Datum: mid-width, front face, case underside; x right, y back, z up. Millimetres.
- Carries all parts of a plug-in server power supply; 100,000 a year.
- Bay: 55.5 × 41.
- Fan, 40 square, 28 long: centre x 3.7, z 20.1, from y 24; rear M3 inserts at x −12.3 and 19.7, z 36.1. It blows 3.2 l/s forward.
- Inlet: opening 20 × 27.5 at x −12.8, z 17.
- Lamp: 4.6 hole at x −2.8, z 35.4; a spare one at x −9.1.
- Handle: M3 at x 3.3, z 6.2 and 35.2; pull 150 N.
- Left-wall latch: rivets at y 50, z 20.3 and 28.7; catch y 10–19, z 24.8–31; arm x −22.5 to −16.7, z 37.4–38.2, moves 3.7 right.
- Board top z 35.2: M3 at (−22, 59), (15, 90), (−4, 123), (2, 192), (−18, 225), (16, 225). Its edge, ending at y 239, needs cover.
- Earth: M4 at (16.3, 13.4).
- Lid: M3 at both walls (y 114.5, z 6; y 224.5, z 20.5) and below (11.4, 5).

So many fixings on one frame suit a single pressing, and 100,000 a year pays for a progressive die. I use 0.8 mm galvanised steel with 0.8 mm inside radii.

The section is 54.5 × 40.2 mm, to slide in the bay. A 40 mm fan cannot fit under the sheet, so the top has a window. Two lugs folded down from its rear edge take the fan's screws.

The front panel folds down from the top. Pegs on its side flanges enter the walls, and its bottom flange has a tapped collar for the lid, which shares the 150 N pull. Grille webs are 0.85 mm, about one thickness. The top and bottom cells and the latch slot run into the bends, to gain height.

Four board screws and the side screws are countersunk at 120°, which needs only 0.58 mm of the sheet. The other board fixings and the earth get plain holes for clinched standoffs. A 10 mm tongue of the top covers the card edge.

CAD program (CadQuery, mm):

```python
"""Chassis."""

import cadquery as cq
from math import cos, radians, sin

W, H, L = 54.5, 40.2, 230
T, R = 0.8, 0.8
BEND = R + T
INNER = W / 2 - T - 0.05  # outside of the flanges that lie within the side walls
FACE = INNER - BEND  # half width of front panel, between its side bends
OVERHANG, OVERHANG_R, WALL_R = 10, 2, 1.5
FLANGE_Z, FLANGE_L = (3.2, 37.6), 8
FLANGE_NOTCH = ((2.5, FLANGE_L), (32.5, H - BEND))  # in the left flange, for the latch
PEG, PEG_D, PEG_H, PEG_HOLE = (4.3, 18), 2, 0.45, 2.2
CELL_W, CELL_H, CELL_R, CELL_PITCH = 6.7, 7, 0.4, (7.55, 7.85)
GRILLE_X, GRILLE_Z = 4.1, 5.2  # middle of the grid's lowest, leftmost place, left uncut for the handle
COLUMNS, ROWS = [GRILLE_X + i * CELL_PITCH[0] for i in range(3)], [GRILLE_Z + j * CELL_PITCH[1] for j in range(5)]
CELLS = [(x, z) for x in COLUMNS for z in ROWS[1:-1]]
END_CELLS, LOW_CELL_TOP = [(x - CELL_W / 2, x + CELL_W / 2) for x in COLUMNS[1:]], ROWS[0] + CELL_H / 2
SLOT_X, SLOT_Z = (-23.8, -13), 35.2
OPENINGS = [(SLOT_X, SLOT_Z), *[(xs, ROWS[-1] - CELL_H / 2) for xs in END_CELLS]]
LAMP_X = -2.8
SPARE_X = -9.1
LAMP_Z = 35.4
LAMP_HOLE = 4.6
OPEN_ANGLES = (0, 60)  # how far the top and bottom cells and the latch slot run round the panel's bends
EASE_W, EASE_ANGLES = 3, (18, 68)  # reliefs in the upper bend over the two round holes
BEND_CUTS = [(xs, OPEN_ANGLES) for xs, _ in OPENINGS] + [((x - EASE_W / 2, x + EASE_W / 2), EASE_ANGLES) for x in (LAMP_X, SPARE_X)]
M3 = 3
M3_CLEAR = 3.4
CSK_D = 5.4
CSK_CONE = 120
COLLAR_H = 1
FRONT_SCREW = (11.4, 5)
LIP_SCREW, REAR_SCREW = (114.5, 6), (224.5, 20.5)  # y, z
POSTS = [(-22, 59), (15, 90), (-4, 123), (2, 192)]
STANDOFFS = [(-18, 225), (16, 225)]
STANDOFF_D = 5.4
EARTH = (16.3, 13.4)
EARTH_D = 7.1
FAN_L = 28
FAN_PITCH = 32
FAN_X, FAN_Y, FAN_Z = 3.7, 24, H / 2
FAN_HOLES = [FAN_X - FAN_PITCH / 2, FAN_X + FAN_PITCH / 2]
FAN_SCREW_Z = FAN_Z + FAN_PITCH / 2
FAN_CLEAR = 3.2
LUG_Y, LUG_W, LUG_Z = FAN_Y + FAN_L, 7.6, 32.6
WINDOW_X, WINDOW_Y, WINDOW_STEP = (FAN_X - 20.6, FAN_X + 20.6), (23, 53), (14.5, 22)
INLET_X = -12.8
INLET_Z = 17
INLET_CUT = (20, 27.5)
HANDLE_X = 3.3
HANDLE_Z = 6.2
HANDLE_PITCH = 29
LEAF_T = 0.8
LEAF_Y = (10, 55)
RIVETS = [(50, 20.3), (50, 28.7)]
RIVET_HOLE = 2.6
RIVET_HEAD = 4.4
CATCH_Y = (LEAF_Y[0], 19)
CATCH_Z = 31
CATCH_R = 4.8
CATCH_ANGLE = 30
CATCH_PROUD = 1.8
CATCH_SLOPE = CATCH_PROUD / sin(radians(CATCH_ANGLE))  # length of the slanting catch beyond the wall's face
CATCH_FLAT = CATCH_SLOPE + (T - CATCH_R * (1 - cos(radians(CATCH_ANGLE)))) / sin(radians(CATCH_ANGLE))
CATCH_TIP_Z = CATCH_Z - (CATCH_R + LEAF_T) * sin(radians(CATCH_ANGLE)) - CATCH_FLAT * cos(radians(CATCH_ANGLE))
CATCH_WINDOW = ((CATCH_Y[0] - 0.7, CATCH_Y[1] + 0.7), (CATCH_TIP_Z - 0.7, CATCH_Z + 0.7))


def span(xs, ys, zs):
    """A block between two x, two y and two z."""
    size = [abs(b - a) for a, b in (xs, ys, zs)]
    return cq.Workplane("XY").box(*size, centered=False).translate((min(xs), min(ys), min(zs)))


def folded(plane, points, t=T, r=R):
    """Section of a bent strip through the corners of its outer face, turning left at right angles."""
    points = [cq.Vector(*p) for p in points]
    runs = [(b - a).normalized() for a, b in zip(points, points[1:])]
    bends = [(p + (v - u) * (r + t), u, v) for p, u, v in zip(points[1:-1], runs, runs[1:])]  # centre, run in, run out
    section = plane.moveTo(points[0].x, points[0].y)
    for c, u, v in bends:
        start = c - v * (r + t)
        section = section.lineTo(start.x, start.y).tangentArcPoint(c + u * (r + t), relative=False)
    end, inner_end, inner_start = points[-1], points[-1] - runs[-2] * t, points[0] + runs[1] * t
    section = section.lineTo(end.x, end.y).lineTo(inner_end.x, inner_end.y)
    for c, u, v in reversed(bends):
        start = c + u * r
        section = section.lineTo(start.x, start.y).tangentArcPoint(c - v * r, relative=False)
    return section.lineTo(inner_start.x, inner_start.y).close()


def on_wall(side, x=W / 2):
    """A workplane in y and z on the right (1) or left (-1) side."""
    return cq.Workplane("YZ", origin=(side * x, 0, 0))


# Top and side walls, with the overhang that shields the card edge
chassis = (
    folded(cq.Workplane("XZ"), [(W / 2, T), (W / 2, H), (-W / 2, H), (-W / 2, T)])
    .extrude(-L)
    .edges("|X").edges("<Z")
    .fillet(WALL_R)
)
overhang = span((BEND - W / 2, W / 2 - BEND), (L, L + OVERHANG), (H - T, H)).edges("|Z and >Y").fillet(OVERHANG_R)
chassis = chassis.union(overhang)

# Front panel, folded down from the top; pegs on its side flanges lock into the walls
chassis = chassis.cut(span((BEND - W / 2, W / 2 - BEND), (0, BEND + T), (H - T, H)))
panel = folded(cq.Workplane("YZ"), [(BEND + T, H), (0, H), (0, T), (FLANGE_L, T)]).extrude(FACE, both=True)
flanges = folded(
    cq.Workplane("XY", origin=(0, 0, FLANGE_Z[0])),
    [(-INNER, FLANGE_L), (-INNER, 0), (INNER, 0), (INNER, FLANGE_L)],
).extrude(FLANGE_Z[1] - FLANGE_Z[0])
chassis = chassis.union(panel).union(flanges)
for s in (1, -1):
    chassis = (
        chassis
        .cut(on_wall(s).center(*PEG).circle(PEG_HOLE / 2).extrude(-s * T))
        .union(on_wall(s, INNER).center(*PEG).circle(PEG_D / 2).extrude(s * PEG_H))
        .cut(on_wall(s, INNER - T).center(*PEG).circle(PEG_D / 2).extrude(s * PEG_H))
    )
chassis = chassis.cut(span((-INNER, T - INNER), *FLANGE_NOTCH))

# Its bottom flange, screwed to the lid, takes the pull of handle and cord
# 3.6 turns of thread, as much as the sheet gives; its screw is tightened to 0.4 N m.
collar = cq.Workplane("XY", origin=(*FRONT_SCREW, T))
chassis = (
    chassis
    .union(collar.circle((M3 + T) / 2).extrude(T + COLLAR_H))
    .cut(collar.circle(M3 / 2).extrude(T + COLLAR_H))
)

# Grille, inlet, lamp and handle holes; the top and bottom cells and the latch slot run through the bends
cells = cq.Workplane("XZ").pushPoints(CELLS).rect(CELL_W, CELL_H).extrude(-BEND).edges("|Y").fillet(CELL_R)
inlet = cq.Workplane("XZ").center(INLET_X, INLET_Z).rect(*INLET_CUT).extrude(-BEND).edges("|Y").fillet(CELL_R)
chassis = chassis.cut(cells).cut(inlet)
for xs, z in OPENINGS:
    chassis = chassis.cut(span(xs, (0, BEND), (z, H - BEND)))
for xs in END_CELLS:
    chassis = chassis.cut(span(xs, (0, BEND), (T + BEND, LOW_CELL_TOP)))
chassis = (
    chassis.copyWorkplane(cq.Workplane("XZ"))
    .pushPoints([(LAMP_X, LAMP_Z), (SPARE_X, LAMP_Z)])
    .hole(LAMP_HOLE, BEND)
    .pushPoints([(HANDLE_X, HANDLE_Z), (HANDLE_X, HANDLE_Z + HANDLE_PITCH)])
    .hole(M3_CLEAR, BEND)
)
for xs, angles, z in [(*cut, H - BEND) for cut in BEND_CUTS] + [(xs, (-OPEN_ANGLES[1], 0), T + BEND) for xs in END_CELLS]:
    wedge = [(BEND, z), *[(BEND - 3 * cos(radians(a)), z + 3 * sin(radians(a))) for a in angles[::-1]]]
    chassis = chassis.cut(cq.Workplane("YZ", origin=(xs[0], 0, 0)).polyline(wedge).close().extrude(xs[1] - xs[0]))

# Holes for the standoffs; fan window, and the two lugs folded down from its rear edge
chassis = (
    chassis
    .cut(span(WINDOW_X, WINDOW_Y, (H - T, H)))
    .cut(span((WINDOW_STEP[0], WINDOW_X[1]), (WINDOW_STEP[1], WINDOW_Y[1]), (H - T, H)))
)
for x in FAN_HOLES:
    chassis = chassis.cut(
        span((x - LUG_W / 2 - T, x + LUG_W / 2 + T), (WINDOW_Y[0], LUG_Y + BEND + T / 2), (H - T, H))
    )
chassis = (
    chassis.copyWorkplane(cq.Workplane("XY", origin=(0, 0, H)))
    .pushPoints(STANDOFFS)
    .hole(STANDOFF_D, T)
    .pushPoints([EARTH])
    .hole(EARTH_D, T)
)
for x in FAN_HOLES:
    lug = folded(
        cq.Workplane("YZ", origin=(x, 0, 0)), [(LUG_Y + BEND + T, H), (LUG_Y, H), (LUG_Y, LUG_Z)]
    ).extrude(LUG_W / 2, both=True)
    chassis = chassis.union(lug)
chassis = (
    chassis.copyWorkplane(cq.Workplane("XZ", origin=(0, LUG_Y, 0)))
    .pushPoints([(x, FAN_SCREW_Z) for x in FAN_HOLES])
    .hole(FAN_CLEAR, T)
)

# Countersinks for screws and rivets, and the window of the catch
chassis = (
    chassis.copyWorkplane(cq.Workplane("XY", origin=(0, 0, H)))
    .pushPoints(POSTS)
    .cskHole(M3_CLEAR, CSK_D, CSK_CONE, T)
    .copyWorkplane(cq.Workplane("YZ", origin=(W / 2, 0, 0)))
    .pushPoints([LIP_SCREW, REAR_SCREW])
    .cskHole(M3_CLEAR, CSK_D, CSK_CONE, T)
    .copyWorkplane(cq.Workplane("ZY", origin=(-W / 2, 0, 0)))
    .pushPoints([(z, y) for y, z in (LIP_SCREW, REAR_SCREW)])
    .cskHole(M3_CLEAR, CSK_D, CSK_CONE, T)
    .pushPoints([(z, y) for y, z in RIVETS])
    .cskHole(RIVET_HOLE, RIVET_HEAD, CSK_CONE, T)
    .cut(span((-W / 2, T - W / 2), *CATCH_WINDOW))
)

result = chassis
```
